Three of these washers turn with the rotor shaft in the brake clutch of each of a robot's three wrist joints, 36,000 a year in all. The shaft is Ø15.96 with one flat 7.2 mm from its axis; two washers each carry a glued friction lining, 21 mm outside and 17 mm inside, and pass 0.18 N m to the shaft, while the third lies between a 55 N wave spring and an 18.5 mm retaining ring. The clutch runs dry at up to 4,000 rpm, and the near side of a brake pin is 15 mm from the axis.

One washer serves all three places, so there is one tool and nothing to mix up. At 36,000 a year it is stamped. The strip is spring steel that is already tempered: the washer is hard enough as it leaves the press, and no later hardening can warp it, which matters because the linings need a flat back.

The outside is 21 mm, like the linings, and well clear of the brake pin. The bore is 16.15 mm with a matching flat, which leaves about 0.1 mm at the shaft's flat, so the washer slides endways as the linings wear.

The flat drives it. At a lever of 3.4 mm, 0.18 N m presses its corner with about 53 N, which 0.8 mm of this steel bears easily.

The part in CadQuery (millimetres):

```python
"""Small clutch washer."""

import math
import cadquery as cq

STAMPED_PLAY, FLAT_DEPTH = 0.15, 0.8
CLUTCH_WASHER = 0.8

shaft_d = 17
clutch_d = 21
end_d = shaft_d - 1

bore_r = (end_d + STAMPED_PLAY) / 2
flat_x = bore_r - FLAT_DEPTH + 0.02
flat_y = math.sqrt(bore_r**2 - flat_x**2)

flatted_bore = (
    cq.Workplane("XY")
    .moveTo(flat_x, -flat_y)
    .threePointArc((-bore_r, 0), (flat_x, flat_y))
    .close()
    .extrude(CLUTCH_WASHER)
)

result = cq.Workplane("XY").circle(clutch_d / 2).extrude(CLUTCH_WASHER).cut(flatted_bore)
```
